This block joins a feeder's shaking deck to its leaf springs and carries the magnet's armature. The datum is the deck's underside at the centre of three M4 screws, which lie on a 17.5 mm radius, one of them straight ahead. The springs lean 20 degrees, tops rearward. Their ends are clamped over 12.7 mm by two M4 screws, 22 mm apart, in rows 8.3 mm below the datum, 43.1 ahead and 81.9 behind. The armature's top lies 14.3 mm down, with its two M4 screws 4.5 mm ahead and 10 mm to each side; they enter from above. A 3 mm key must pass down 40.2 mm behind, 11 mm to each side. Keep the moving mass low, below 0.25 kg. The block shakes at about 100 Hz, and a hand may press 150 N on the deck 246 mm behind. The frame is 52 mm wide inside. Yearly need: 1,000.

Low mass keeps the vibration rate up, so this is 6061-T6, sawn and milled, at 0.17 kg. Steel would weigh nearly 0.5.

The block is 125 mm long between two parallel ends, milled at 20 degrees as spring seats. It is 14.3 high, which puts its underside on the armature, and 38.1 wide, enough for the 34 mm springs. The seats have M4 threads 9 mm deep.

The deck touches only a raised pad, from 17 mm behind the datum to 26 ahead, that surrounds its three screws. The rest of the top is 1 mm lower. On a full-length face, deck and block could rattle where no screw presses them together.

The armature's screws sit in counterbores 8 across and 4.5 deep, so their 4 mm heads stay 0.5 mm under the deck. Two 4.5 mm holes behind the pad let the key through.

The model, in CadQuery:

```python
"""Upper block. The origin is the block's centre, 19.8 mm behind the brief's datum and 7.1 mm below it; x runs ahead and z up.

DECK_SCREWS, DRIVE_X, ARMATURE_X and the pad's ends count from the deck's front end, 133 mm ahead of the datum.
"""

import cadquery as cq
from math import cos, radians, sin, tan

M4_CLEAR = 4.5
TABLE = 62
HOUSING_FLOOR = 8
DECK_T = 6.35
DECK_TOP = TABLE + 72
DECK_Z = DECK_TOP - DECK_T
DECK_SCREWS = [(-133 + 17.5 * cos(radians(a)), 17.5 * sin(radians(a))) for a in (0, 120, 240)]
LEAN, DRIVE_X, DRIVE_L, DRIVE_W = 20, -145.5, 125, 38.1
AIR_GAP = 0.6
BASE_H = 17.462
BLOCK_H = 14.287
BASE_Z, BLOCK_Z = TABLE + HOUSING_FLOOR, DECK_Z - BLOCK_H
OPENING = BLOCK_Z - BASE_Z - BASE_H
BLOCK_X = DRIVE_X - (OPENING + BLOCK_H) / 2 * tan(radians(LEAN))
THROW = cq.Vector(cos(radians(LEAN)), 0, sin(radians(LEAN)))
PAD_REAR, PAD_FRONT, PAD_H = -150, -107, 1  # the deck touches the upper block only round its three screws
CLAMP_W = 12.7
SEAT_PITCH = 22
SEAT_THREAD = 9
ARMATURE_X = -128.5
ARMATURE_T = 9.3
ARMATURE_PITCH = 20
COUNTERBORE_D, COUNTERBORE = 8, 4.5
POLE_X = ARMATURE_X - ARMATURE_T / 2 - AIR_GAP
BRACKET_SLOTS = [(-39.5, -11), (-39.5, 11)]


def seats(height, side):
    """The middle of the screw row on each sloping end of a block; side +1 is by its top edge."""
    z = side * (height / 2 - CLAMP_W / 2 * cos(radians(LEAN)))
    return [cq.Plane((s * DRIVE_L / 2 - z * tan(radians(LEAN)), 0, z), (0, s, 0), THROW * s) for s in (1, -1)]


def spring_block(height, side):
    shift = height / 2 * tan(radians(LEAN))
    block = (
        cq.Workplane("XZ")
        .polyline([(i * DRIVE_L / 2 - k * shift, k * height / 2) for i, k in ((-1, -1), (1, -1), (1, 1), (-1, 1))])
        .close()
        .extrude(DRIVE_W / 2, both=True)
    )
    for seat in seats(height, side):
        block = (
            block.copyWorkplane(cq.Workplane(seat))
            .pushPoints([(-SEAT_PITCH / 2, 0), (SEAT_PITCH / 2, 0)])
            .hole(4, SEAT_THREAD)
        )
    return block


block = spring_block(BLOCK_H, -1)
for x in (PAD_REAR - DRIVE_L, PAD_FRONT):
    block = block.cut(
        cq.Workplane(origin=(x - BLOCK_X, 0, BLOCK_H / 2 - PAD_H))
        .box(DRIVE_L, DRIVE_W, PAD_H, centered=(False, True, False))
    )

top = cq.Workplane("XY", origin=(0, 0, BLOCK_H / 2))
block = (
    block.copyWorkplane(top)
    .pushPoints([(x - BLOCK_X, y) for x, y in DECK_SCREWS])
    .hole(4)
)
block = (
    block.copyWorkplane(top)
    .pushPoints([(ARMATURE_X - BLOCK_X, s * ARMATURE_PITCH / 2) for s in (-1, 1)])
    .cboreHole(M4_CLEAR, COUNTERBORE_D, COUNTERBORE)
)
block = (
    block.copyWorkplane(top)
    .pushPoints([(POLE_X - BLOCK_X + x, y) for x, y in BRACKET_SLOTS])  # for the key that sets the air gap
    .hole(M4_CLEAR)
)

result = block
```
